Between a round power socket and the flat top of a motor housing there must be a seal that can't be crushed by overtightening. This part sits in that joint. All positions are from the socket's centre.

- Above: socket flange, 25 mm square, with an 18.2 mm spigot that passes down into the housing.
- Below: flat aluminium with an 18.5 mm hole, chamfered to 19.1 mm.
- Seal: O-ring, 20 mm inside diameter, 1 mm cord, to be squeezed by about a fifth.
- Four M2.5 screws on a 20 mm square clamp the joint. Their tapped holes run right through the housing wall, outside the O-ring, so thread sealant on the screws shuts them.
- Workshop air with splashes; the part's edge stays visible.
- 6,000 needed each year.

A flat plate can be both spacer and O-ring groove, so neither socket nor housing needs a groove cut. At 0.8 mm thick it lets the screws squeeze the 1 mm cord by a fifth, then the joint is metal on metal and further tightening changes nothing.

The centre hole is the groove's outer wall. At 22.6 mm it leaves 0.3 mm round the ring's 22 mm outside, where the squeezed rubber can spread. Between this hole and each 2.7 mm screw hole 1.5 mm of metal remains.

The plate is 27 mm square with 0.5 mm corners, so it shows 1 mm beyond the flange on every side. Splashes reach that edge, which is why I use stainless steel 304: it needs no coating that would change the thickness. All features are flat cuts, and a progressive die makes them, with the screw holes as pilots.

The part in OpenSCAD (millimetres):

```openscad
// Power plate.

$fn = 96;

M25_CLEAR = 2.7;
SOCKET_PITCH = 20;
POWER_PLATE_W = 27;
POWER_PLATE_R = 0.5;
PLATE_T = 0.8;
GLAND_D = 22.6;

module at_corners(pitch) {
    for (x = [-1, 1], y = [-1, 1])
        translate([x * pitch / 2, y * pitch / 2])
            children();
}

module rounded_square(width, radius) {
    offset(r = radius)
        square(width - 2 * radius, center = true);
}

module plate() {
    linear_extrude(height = PLATE_T)
        difference() {
            rounded_square(POWER_PLATE_W, POWER_PLATE_R);
            circle(d = GLAND_D);
            at_corners(SOCKET_PITCH)
                circle(d = M25_CLEAR);
        }
}

plate();
```
